An indoor video quadcopter of 35 g needs a cover that also carries its camera and antenna. The datum is the craft's centre on the plane of the damper tops; the nose points to -y; sizes in mm.

1. It rests on 4.4 diameter silicone dampers at (0, -18.03) and (±18.03, 0), under 1.4 screws with 3.8 heads.
2. A USB socket at the board's rear right rises 0.5 above the datum plane; all other board parts stay at least 0.7 below it.
3. The camera pivots about x at y -4.1, z 8.1. Its cradle is 13.9 wide and is clamped from both sides by 1.2 screws. The 8.2 barrel reaches 7.9 ahead of the pivot; the 12.4 square body ends 5.5 behind it, and a 7.0 wide cover over its lead rises 9.3 above the pivot when the camera is level. Tilt is from level to 40° up, held by friction.
4. The antenna has a soft sleeve 4.6 x 9, then a tail 3.0 x 4 and a lead with a 2.5 plug. It leans back, and must not be levered out.
5. The video board below gives off 5 W.
6. It survives a 2 m drop. 10,000 a year.

Drops and clamped tabs call for a tough plastic, so this is PA6, injection moulded with a roof 0.95 mm thick.

Two tabs 1.1 mm thick hang from the roof, 13.9 mm apart. They are free at their lower ends, so the pivot screws can draw them onto the cradle. A front window clears the lens, and side windows reach the screws. Slides form these windows, and pins on them form the pivot holes.

The antenna lies 29° above horizontal. Its seat is 4.3 mm wide and pinches the 4.6 mm sleeve. The roof holds the sleeve from above at the front, and a saddle carries it behind. A 1.2 mm plate stops the sleeve's end, and a 2.9 mm wide eye in it grips the tail, so the antenna cannot tip out. The eye is taller than wide and passes the plug.

Six slanted vents and an open back let out the board's heat. The three screw seats are 1.2 mm thick, with the front one sunk into the nose.

The model, in FreeCAD:

```python
"""Canopy. The brief's datum plane, the damper tops, lies at z = 23.2 (FOOT) here; x and y are the brief's."""

import math
import FreeCAD as App
import Part
from FreeCAD import Vector

STACK = 25.5  # the standard whoop hole square, turned 45 degrees
POST = STACK / math.sqrt(2)
POSTS = [(0, -POST), (POST, 0), (-POST, 0), (0, POST)]
STACK_CLEAR = 1.6
WALL = 0.95
FOOT, EAR_TOP, EAR_R, NOSE_Y, SEAT_POCKET_D = 23.2, 24.4, 2.75, -20.4, 4.3
HOOD = [(-21.0, 41.5, 9.6, 40.8, 11.3, 39.0, 37.2), (-9.0, 42.3, 7.4, 41.8, 10.2, 38.9, 35.9), (0.0, 42.1, 4.9, 41.4, 8.9, 37.0, 32.6),
        (8.0, 40.8, 3.1, 40.3, 7.9, 35.1, 29.2), (15.0, 38.2, 2.3, 37.8, 7.5, 31.4, 22.6), (23.5, 34.7, 2.2, 34.3, 7.5, 25.8, 14.6)]
FLANK_X = 13.0
FACE = [(NOSE_Y, 24.0), (-17.5, 25.8), (-14.9, 28.0), (-12.9, 30.4), (-11.5, 33.0), (-10.4, 37.0), (-9.2, 41.5), (-8.8, 43.0)]  # y, z
SKIRT_AT, SKIRT_LEAN, SKIRT_TOP = 21.8, 0.23, 28.8  # the skirt's plane: x - y at the foot, and its loss for each mm of height
SIDE_AT, SIDE_TAPER, SIDE_LEAN = 12.8, 0.2, 0.1
BACK_Y, BACK_AT = 21.9, 23.7
TAB_IN, TAB_OUT, TAB_FRONT, TAB_BACK, TAB_FOOT = 6.95, 8.05, -6.7, -1.4, 29.1
PIVOT_Y = -4.1
PIVOT_Z = 31.3
PIVOT_HOLE = 1.4
SIDE_WINDOW = [(-8.2, 42.0, 0), (-10.8, 32.0, 3.0), (-10.8, SKIRT_TOP, 2.2), (-6.2, SKIRT_TOP, 3.0), (-2.6, 30.1, 3.0), (0.0, 33.4, 2.0), (0.1, 42.0, 0)]  # y, z, radius
SIDE_HEM = [(-8.0, 27.2), (-5.0, 27.3), (-1.2, 28.6), (1.5, 30.4), (3.4, 31.2), (5.6, 30.7), (8.2, 29.3), (11.4, 27.4), (18.0, 26.0)]
FRONT_WINDOW = [(3.45, 27.7, 0.2), (4.4, 32.0, 6.0), (4.85, 37.0, 3.0), (4.7, 41.0, 0.3)]  # x, z, radius
BROW, SHOULDER = 41.2, (7.4, -9.0, 41.6)
CHEEK = [(25.0, (2.5, -17.6), (2.6, -18.3), (3.0, -18.3), (3.3, -17.6)), (27.5, (3.0, -15.0), (3.2, -16.1), (4.4, -16.1), (5.3, -14.9)),
         (30.0, (3.4, -12.8), (3.5, -14.6), (5.1, -14.6), (6.6, -12.8)), (33.0, (4.0, -11.1), (4.1, -12.9), (5.8, -13.0), (7.6, -11.1)),
         (36.5, (4.5, -10.1), (4.6, -10.9), (6.4, -11.3), (7.8, -10.1)), (39.2, (6.4, -9.4), (6.5, -9.7), (7.2, -9.7), (7.6, -9.4))]
HORN_BASE, HORN_TIP, HORN_FOOT, HORN_TOP = [(0.8, 2.9), (5.0, 2.4), (4.7, 8.5), (1.1, 9.4)], (4.2, 7.0), 39.0, 43.3
RIDGE_W, RIDGE_H = 0.8, 0.35
VENTS = [[(5.2, 4.0), (5.1, 7.9), (9.4, 5.3), (10.2, 1.5)], [(3.7, 10.4), (3.6, 13.2), (8.4, 10.7), (8.7, 7.8)], [(3.5, 14.9), (3.4, 17.6), (7.8, 14.9), (8.1, 12.3)]]
LEG_AT, LEG_W, LEG_TOP = 20.3, 1.4, 31.0
ANTENNA_AT, ANTENNA_RISE = (0, 21.1, 40.6), 29
SLEEVE_D = 4.6
SLEEVE_L = 9.0
SOCKET_Y = 14.2
SLEEVE_PINCH = 0.3
TAIL_D = 3.0
EYE_WALL, EYE_PINCH = 1.2, 0.1  # a plate under the roof stops the sleeve, and its eye holds the tail and passes the lead's plug
SOCKET_FACE = App.Placement(Vector(0, SOCKET_Y, 37), App.Rotation(Vector(0, 0, 1), Vector(0, 1, 0.03)))
ANTENNA = App.Placement(Vector(*ANTENNA_AT), App.Rotation(Vector(1, 0, 0), ANTENNA_RISE - 90))
EYE_BACK = ANTENNA.multVec(Vector(0, -SLEEVE_D / 2, -SLEEVE_L)).y
EYE_Z = ANTENNA_AT[2] - (ANTENNA_AT[1] - EYE_BACK + EYE_WALL / 2) * math.tan(math.radians(ANTENNA_RISE))


def upright(x, y, angle):
    """An upright plane at (x, y), turned about z; its x runs level and its y runs up. Unturned, it faces the nose."""
    return App.Placement(Vector(x, y, 0), App.Rotation(Vector(0, 0, 1), angle) * App.Rotation(Vector(1, 0, 0), 90))


XY = App.Placement()
XZ = upright(0, 0, 0)
YZ = upright(0, 0, 90)


def outline(points):
    """A face through (x, y) or (x, y, corner radius)."""
    corners = []
    for i, (x, y, *radius) in enumerate(points):
        corner = Vector(x, y, 0)
        if radius and radius[0]:
            r = radius[0]
            back = (Vector(*points[i - 1][:2]) - corner).normalize()
            ahead = (Vector(*points[(i + 1) % len(points)][:2]) - corner).normalize()
            half = back.getAngle(ahead) / 2
            reach = r / math.tan(half)
            middle = corner + (back + ahead).normalize() * (r / math.sin(half) - r)
            corners.append((corner + back * reach, middle, corner + ahead * reach))
        else:
            corners.append((corner, None, corner))
    edges = []
    for i, (start, middle, end) in enumerate(corners):
        if middle is not None:
            edges.append(Part.Arc(start, middle, end).toShape())
        edges.append(Part.LineSegment(end, corners[(i + 1) % len(corners)][0]).toShape())
    return Part.Face(Part.Wire(edges))


def curved(points, corners):
    """A face with a smooth edge through points, closed by straight lines through corners."""
    curve = Part.BSplineCurve()
    curve.interpolate([Vector(*p) for p in points])
    lines = Part.makePolygon([Vector(*p) for p in (points[-1], *corners, points[0])])
    return Part.Face(Part.Wire([curve.toShape(), *lines.Edges]))


def arch(r, side, lean, depth):
    """A half circle toward y * side, with nearly straight legs the other way."""
    arc = Part.Arc(Vector(-r, 0, 0), Vector(0, side * r, 0), Vector(r, 0, 0)).toShape()
    legs = Part.makePolygon([Vector(r, 0, 0), Vector(r + lean, -side * depth, 0), Vector(-r - lean, -side * depth, 0), Vector(-r, 0, 0)])
    return Part.Face(Part.Wire([arc, *legs.Edges]))


def extruded(face, plane, start, end):
    """A face drawn on a plane, run along the plane's normal from start to end."""
    solid = face.translated(Vector(0, 0, start)).extrude(Vector(0, 0, end - start))
    return solid.transformed(plane.toMatrix())


def split(shape, plane, top=False):
    """What lies below a plane, or on top of it."""
    block = Part.makeBox(200, 200, 100, Vector(-100, -100, -100 if top else 0))
    return shape.cut(block.transformed(plane.toMatrix()))


def mirrored(shape):
    return shape.mirror(Vector(0, 0, 0), Vector(1, 0, 0))


def drafted(z, sizes, height, lean):
    """A rectangle (x, y, width, depth) at z, run up or down by height; each side leans in by lean."""
    x, y, width, depth = sizes
    wires = []
    for level, less in ((0, 0), (height, 2 * lean)):
        w, d = (width - less) / 2, (depth - less) / 2
        face = outline([(x - w, y - d), (x + w, y - d), (x + w, y + d), (x - w, y + d)])
        wires.append(face.translated(Vector(0, 0, z + level)).OuterWire)
    return Part.makeLoft(wires, True, True)


def skirt_plane(side, inset=0.0):
    normal = Vector(side, -1, SKIRT_LEAN).normalize()
    return App.Placement(Vector(side * SKIRT_AT / 2, -SKIRT_AT / 2, FOOT) - normal * inset, App.Rotation(Vector(0, 0, 1), normal))


def side_plane(side, inset=0.0):
    normal = Vector(side, SIDE_TAPER, SIDE_LEAN).normalize()
    return App.Placement(Vector(side * SIDE_AT, 0, FOOT) - normal * inset, App.Rotation(Vector(0, 0, 1), normal))


def along_skirt(at):
    """An upright plane parallel to the left skirt, at that distance from the centre; its x runs from the nose to the left ear."""
    return upright(at / math.sqrt(2), -at / math.sqrt(2), 45)


def hood(inset=0.0):
    """Roof and flanks, lofted along y, behind the concave face and inside the skirts; inset gives the room under them."""
    sections = []
    for y, crown, crease_x, crease_z, flank_x, flank_z, hem in HOOD:
        crease, flank, low = (crease_x - 0.42 * inset, crease_z - inset), (flank_x, flank_z - 1.48 * inset), (FLANK_X + 2, hem - 2.3 - 1.5 * inset)
        right = [Vector(x, y, z) for x, z in (crease, flank, low)]
        left = [Vector(-x, y, z) for x, z in (crease, flank, low)]
        lines = Part.makePolygon([right[2], Vector(low[0], y, 5), Vector(-low[0], y, 5), left[2]])
        sections.append(Part.Wire([
            Part.Arc(left[0], Vector(0, y, crown - inset), right[0]).toShape(),
            Part.Arc(*right).toShape(),
            *lines.Edges,
            Part.Arc(left[2], left[1], left[0]).toShape(),
        ]))
    part = Part.makeLoft(sections, True, False, False, 8)
    face = [(y + inset * (0.6 + 0.4 * min(k / 4, 1)), z - inset * max(0.85 - 0.17 * k, 0.1)) for k, (y, z) in enumerate(FACE)]
    profile = curved(face, [(BACK_Y + inset, face[-1][1]), (BACK_Y + inset, FOOT - 2 * inset), (face[0][0], FOOT - 2 * inset)])
    part = part.common(extruded(profile, YZ, 0, 20).fuse(extruded(profile, YZ, 0, -20)).removeSplitter())
    for side in (1, -1):
        part = split(part, skirt_plane(side, inset))
        part = split(part, side_plane(side, 1.2 * inset))
    return part


def rear_leg(top, foot, width):
    """What lies under a line from the hood's side, at height top, down to the left ear's level, foot mm further out."""
    face = outline([(-0.7, FOOT), (foot, FOOT), (foot, EAR_TOP - 0.1), (-0.7, top)])
    return extruded(face, upright(LEG_AT / 2, LEG_AT / 2, -45), -width / 2, width / 2)


def canopy_skin():
    """The canopy's outside as one solid."""
    wing = extruded(outline([(3.0, FOOT), (STACK / 2, FOOT), (STACK / 2, EAR_TOP), (10.5, EAR_TOP), (8.1, SKIRT_TOP, 1.0), (3.0, SKIRT_TOP)]),
                    along_skirt(13.4), 0, 3)
    wing = split(wing, skirt_plane(1))
    wing = wing.fuse(Part.makeCylinder(EAR_R, EAR_TOP - FOOT, Vector(POST, 0, FOOT)))
    wing = wing.fuse(rear_leg(LEG_TOP, 11.6, LEG_W)).removeSplitter()

    cheek = Part.makeLoft([outline(plan).translated(Vector(0, 0, z)).OuterWire for z, *plan in CHEEK], True, False, False, 8)

    sections = []
    for z, size in ((HORN_FOOT - 1, 1.2), (HORN_TOP, 0.17)):
        face = outline([(HORN_TIP[0] + (x - HORN_TIP[0]) * size, HORN_TIP[1] + (y - HORN_TIP[1]) * size) for x, y in HORN_BASE])
        sections.append(face.translated(Vector(0, 0, z)).OuterWire)
    horn = Part.makeLoft(sections, True, True)

    part = hood()
    ridge = part.translated(Vector(0, 0, RIDGE_H)).common(drafted(30, (0, 2.9, RIDGE_W + 0.3, 22.8), 15, 0.15))
    for side in (1, -1):
        part = split(part, App.Placement(Vector(side * BACK_AT, 0, FOOT + 8), App.Rotation(Vector(0, 0, 1), Vector(side, 1, 0.03))))
        part = split(part, App.Placement(Vector(side * SHOULDER[0], *SHOULDER[1:]), App.Rotation(Vector(0, 0, 1), Vector(side * 0.55, -0.6, 0.6))))
    nose = SKIRT_AT + NOSE_Y + 0.1
    plan = outline([(-nose, NOSE_Y + 0.05, 3.0), (nose, NOSE_Y + 0.05, 3.0), (25, 3), (25, 25), (-25, 25), (-25, 3)])
    part = part.common(extruded(plan, XY, FOOT, FOOT + 25))
    part = part.fuse(ridge)
    for one in (wing, cheek, horn):
        part = part.fuse(one)
        part = part.fuse(mirrored(one))
    return part.removeSplitter()


def canopy_room():
    """All that is open from below: the inside round the tabs, nose boss and antenna socket, the hem of the sides and the skirts' notches."""
    tab = extruded(outline([(-12, 43), (-12, 38.4), (TAB_FRONT - 0.05, 38.4, 0.5), (TAB_FRONT + 0.05, TAB_FOOT, 1.6), (TAB_BACK - 0.05, TAB_FOOT, 1.6),
                            (TAB_BACK + 0.05, 36.5, 0.6), (0.3, 36.5), (0.4, 43)]), YZ, TAB_IN - 1, TAB_IN + 3)
    tab = tab.common(extruded(outline([(TAB_IN, 28), (TAB_OUT, 28), (TAB_OUT, PIVOT_Z + 1.5), (TAB_OUT + 0.12, 43), (TAB_IN - 0.12, 43), (TAB_IN, PIVOT_Z + 1.5)]),
                              XZ, -15, 15))

    hem = extruded(curved(SIDE_HEM, [(SIDE_HEM[-1][0], FOOT - 1), (SIDE_HEM[0][0], FOOT - 1)]), YZ, 5, 17)
    hem = split(hem, side_plane(1, -0.03))
    hem = hem.fuse(extruded(outline([(3.2, FOOT - 1), (3.2, 27.0), (8.4, 27.0), (9.6, FOOT - 1)]), along_skirt(12.8), 0, 3))
    hem = split(hem, skirt_plane(1, WALL))
    hem = hem.fuse(extruded(outline([(-4.6, FOOT - 1), (-4.6, FOOT), (-1.7, 23.8, 6.0), (5.05, 26.15), (9.3, FOOT), (9.3, FOOT - 1)]), along_skirt(13.0), 0, 3.5))
    hem = hem.fuse(extruded(outline([(-1.0, FOOT - 1), (9.0, FOOT - 1), (9.0, EAR_TOP - 0.5), (0.8, 28.2), (-1.0, 28.2)]),
                            upright(LEG_AT / 2, LEG_AT / 2, -45), -LEG_W / 2 - 0.3, LEG_W / 2 + 0.3))
    hem = hem.removeSplitter()

    socket = extruded(arch(SLEEVE_D / 2 + 0.7, 1, 0.15, 8), ANTENNA, -SLEEVE_L - 2, 3)
    socket = split(socket, SOCKET_FACE, top=True)

    plate = extruded(outline([(-2.4, EYE_Z - 2.9, 2.0), (2.4, EYE_Z - 2.9, 2.0), (2.55, 42), (-2.55, 42)]), across_view(EYE_BACK - 2 * EYE_WALL), 0, 3 * EYE_WALL)
    plate = plate.common(drafted(42, (0, EYE_BACK - EYE_WALL / 2 - 0.05, 8, EYE_WALL + 0.15), -10, 0.1))

    part = hood(WALL)
    part = part.cut(socket)
    part = part.fuse(antenna_groove(-1))
    part = part.cut(plate)
    part = part.cut(Part.makeCone(SEAT_POCKET_D / 2 + 0.8, SEAT_POCKET_D / 2 + 0.95, 30 - FOOT, Vector(*POSTS[0], FOOT)))
    part = part.cut(tab).fuse(hem)
    part = part.cut(mirrored(tab)).fuse(mirrored(hem))
    return part.removeSplitter()


def side_window():
    """The left window round the tab, and the pivot hole; both run along x."""
    part = extruded(outline(SIDE_WINDOW), YZ, TAB_IN - 0.5, TAB_OUT + 25)
    # inside TAB_OUT the window opens only ahead of the tab and below its root
    front, root = TAB_FRONT - 0.3, 38.1
    part = part.cut(extruded(outline([(front, 20), (5, 20), (5, 50), (-20, 50), (-20, root), (front, root)]), YZ, TAB_IN - 1, TAB_OUT))
    return part.fuse(Part.makeCylinder(PIVOT_HOLE / 2, 2, Vector(TAB_IN - 0.5, PIVOT_Y, PIVOT_Z), Vector(1, 0, 0)))


def front_window():
    sections = []
    for y, more in ((-7.0, 0.0), (-32.0, 0.3)):
        half = [(x + more, z + more * ((z > 40) - (z < 28)), r) for x, z, r in FRONT_WINDOW]
        face = outline([*half, (0, BROW + 0.1 + more, 30), *[(-x, z, r) for x, z, r in reversed(half)]])
        sections.append(face.transformed(upright(0, y, 0).toMatrix()).OuterWire)
    return Part.makeLoft(sections, True, True)


def antenna_groove(side):
    """Half of the antenna's seat: ahead of SOCKET_Y the roof lies on the sleeve (side -1), behind it a saddle carries it (side 1). Both pinch it, and both draw along z."""
    r = (SLEEVE_D - SLEEVE_PINCH) / 2
    part = extruded(arch(r, side, 0.08, 5), ANTENNA, -SLEEVE_L - 1, 2)
    return split(part, SOCKET_FACE, top=side > 0)


def antenna_eye(reach=2 * EYE_WALL):
    """The upright slot that the slanted tail fills; it draws toward the front window."""
    slant, width = math.radians(ANTENNA_RISE), TAIL_D - EYE_PINCH
    height = width / math.cos(slant) + (EYE_WALL - 0.1) * math.tan(slant)
    top, bottom = EYE_Z + (height - width) / 2, EYE_Z - (height - width) / 2
    sections = []
    for run in (0, reach):
        y = EYE_BACK + 0.2 - run
        r = width / 2 + run * math.tan(math.radians(0.6))
        sections.append(Part.Wire([
            Part.Arc(Vector(r, y, top), Vector(0, y, top + r), Vector(-r, y, top)).toShape(),
            Part.LineSegment(Vector(-r, y, top), Vector(-r, y, bottom)).toShape(),
            Part.Arc(Vector(-r, y, bottom), Vector(0, y, bottom - r), Vector(r, y, bottom)).toShape(),
            Part.LineSegment(Vector(r, y, bottom), Vector(r, y, top)).toShape(),
        ]))
    return Part.makeLoft(sections, True, True)


def top_openings():
    """Vents, the antenna's saddle, screw holes and the nose's sunk screw seat; all are open from above."""
    openings = []
    for side in (1, -1):
        for vent in VENTS:
            face = outline([(side * x, y, r) for (x, y), r in zip(vent, (0.3, 0.7, 0.3, 0.7))])
            openings.append(extruded(face, XY, 28.0, 40.5))
    for x, y in POSTS[:3]:
        openings.append(Part.makeCylinder(STACK_CLEAR / 2, 2, Vector(x, y, FOOT)))
    openings.append(Part.makeCone(SEAT_POCKET_D / 2, SEAT_POCKET_D / 2 + 0.1, 28 - EAR_TOP, Vector(*POSTS[0], EAR_TOP)))
    return antenna_groove(1).multiFuse(openings)


def make_canopy():
    canopy = canopy_skin()
    window = side_window()
    for opening in (canopy_room(), window, mirrored(window), front_window(), top_openings(), antenna_eye()):
        canopy = canopy.cut(opening)
    return canopy.removeSplitter()


def across_view(y):
    """The upright plane square to the craft's length at y; it extrudes toward the rear."""
    return upright(0, y, 180)


result = make_canopy()
Part.show(result)
```
